This is the upper seat of a shock absorber's coil spring. Datum is the lower face of its middle, with up positive.

The spring pushes up with as much as 4,700 N, on a plane 8 mm above datum. Its end turn is ground flat and lies between 52 and 72 mm across; the seat must centre it. The load leaves through a steel flange that lies in the seat from above, 43 mm across, with a 2 mm edge radius. That flange must centre the seat in turn.

A locknut, 21 mm over its corners, has to pass through the middle. A foam stop, 40 mm across, presses on the lower face with up to 1,700 N. Stay within 80 mm across. Mud and salt; 60,000 a year.

One shallow dish with a rim meets both centring jobs, so I press it from 3 mm S355MC sheet, a forming grade that takes the 1.5 mm inside bends.

The dish is 49.6 mm across outside and hangs 8 mm into the spring, with 1.2 mm of play all round. Inside it is 43.6 mm, which centres the 43 mm flange, and its 1.5 mm corner clears the flange's edge. The rim reaches 70 mm and carries nearly the full width of the ground turn. A 22 mm hole passes the locknut.

Thickness follows from the offset between spring and flange. The spring bears at about 31 mm radius and the flange at 19.5 mm. The floor alone couldn't take that moment: it would see 4,700 × 11.5 / (2π × 19.5) × 6 / 3² = 294 MPa at the flange's edge, and 294 × 2 × 19.5² / (19.5² − 11²) = 863 MPa round the hole, against a yield of 355.

Floor, wall and rim resist it together, as a ring. The moment is 4,700 × 11.5 / 2π = 8,600 N·mm per radian, and the section's second moment, with each part divided by its radius, is 62 mm³. The hole's edge lies 4.6 mm below the neutral height and sees 8,600 × 4.6 / (11 × 62) = 58 MPa. The most is where the rim bends at the wall: 4,700 × 7.7 / (2π × 23.3) × 6 / 3² = 165 MPa, under half of yield.

The hole is pierced after drawing, so that it stays round. Zinc plating follows.

The model, in OpenSCAD:

```openscad
// Spring retainer. The dish centres the spring, and is itself centred by the steel flange. Its hole passes the locknut.

$fn = 96;

RETAINER_D = 70;
RETAINER_T = 3;
DISH_D = 49.6;
DISH_DEPTH = 8;
DISH_BEND = 1.5;
DISH_HOLE = 22;

function corner(p) = [p[0], p[1]];
function unit(v) = v / norm(v);
function reverse(list) = [for (i = [len(list) - 1 : -1 : 0]) list[i]];

// Arc of a square corner at p, from the side of a to the side of b.
function fillet(a, p, b, radius) =
    let (u = unit(a - p), v = unit(b - p), centre = p + radius * (u + v), steps = $fn / 4)
    [for (i = [0 : steps])
        let (t = 90 * i / steps)
        centre - radius * (v * cos(t) + u * sin(t))];

// A closed outline through square corners (u, v) or (u, v, radius).
module outline(points) {
    n = len(points);
    polygon([
        for (i = [0 : n - 1])
            let (p = points[i])
            each len(p) == 3
                ? fillet(corner(points[(i + n - 1) % n]), corner(p), corner(points[(i + 1) % n]), p[2])
                : [p]
    ]);
}

// The retainer's face toward the spring (inset 0) or toward the flange (inset RETAINER_T).
function retainer_face(inset) =
    let (r = DISH_D / 2 - inset, top = DISH_DEPTH + inset)
    [
        [DISH_HOLE / 2, inset],
        [r, inset, DISH_BEND + RETAINER_T - inset],
        [r, top, DISH_BEND + inset],
        [RETAINER_D / 2, top],
    ];

rotate_extrude()
    outline(concat(retainer_face(0), reverse(retainer_face(RETAINER_T))));
```
